Wanted: the bearing sleeve for the hinge that lets a levelling head tilt behind its vehicle. It is welded through a 40 mm wide box-tube arm, in 28.2 mm holes in both walls.

Two flanged bronze bushes press into it, one from each end. Each is 20 mm outside, takes a 16 mm pin, reaches 16 mm in, and has a flange 26 mm across and 2 mm thick. The assembly turns between two fixed lugs whose inner faces are 51.4 mm apart, and wants 0.7 mm of end play at each side as drawn, which leaves room for the welds, the plate's tolerance and the paint.

The hinge carries up to 1.25 kN and moves slowly through 20 degrees. We need 300 sleeves a year.

The length comes from the lugs: 51.4 less two 2 mm flanges and two plays of 0.7 mm leaves 46 mm. This stands 3 mm proud of the arm on each side, enough for a fillet weld all round.

I turn it from S235 tube, which welds readily to the arm. It is 28 mm outside and 19.7 mm inside. The wall, 4 mm once reamed, takes the weld and gives the 26 mm flanges a full face to run up against. The bore is reamed after welding, since the heat would spoil a finished fit. A bore turned to 20 mm at once would leave the reamer nothing to cut, so it is turned to 19.7 mm before welding, and reamed to 20 H7 after.

The bushes are 16 mm long, so 14 mm stays open between them. Their pressure is 1,250 / (2 x 16 x 16) = 2.4 MPa, which is low for bronze. Small chamfers, of which the reamer leaves 0.4 mm, lead the bushes in, and the outer edges are broken.

The part in build123d (millimetres):

```python
"""Hinge sleeve."""

import math
from build123d import *

HINGE_BUSH = 20
REAM = 0.3  # left across the bore, which is reamed to 20 H7 after welding
SLEEVE_D = 28
SLEEVE_LONG = 46


def outline(points):
    """A flat face through (x, y) or (x, y, corner radius)."""
    corners = []
    for before, point, after in zip(points[-1:] + points, points, points[1:] + points[:1]):
        p, r = Vector(*point[:2]), point[2] if len(point) > 2 else 0
        a, b = (Vector(*before[:2]) - p).normalized(), (Vector(*after[:2]) - p).normalized()
        half = math.radians(a.get_angle(b)) / 2
        corners.append((p + a * (r / math.tan(half)), p + (a + b).normalized() * (r / math.sin(half) - r), p + b * (r / math.tan(half))) if r else (p,))
    edges = []
    for corner, following in zip(corners, corners[1:] + corners[:1]):
        if len(corner) == 3:
            edges.append(Edge.make_three_point_arc(*corner))
        if (following[0] - corner[-1]).length > 1e-6:
            edges.append(Edge.make_line(corner[-1], following[0]))
    face = Face(Wire(edges))
    return face if face.normal_at().Z > 0 else -face


def lathe(points):
    """A half section through (radius, z), to revolve about z."""
    return Plane.XZ * outline(points)


outside = SLEEVE_D
long = SLEEVE_LONG

bore, r = HINGE_BUSH / 2, outside / 2
turned, lead = bore - REAM / 2, 0.4 + REAM / 2  # the bore before reaming, and its chamfers
with BuildPart() as sleeve:
    revolve(lathe([(bore + 0.4, 0), (r - 0.5, 0), (r, 0.5), (r, long - 0.5), (r - 0.5, long), (bore + 0.4, long), (turned, long - lead), (turned, lead)]), Axis.Z)

result = sleeve.part
```
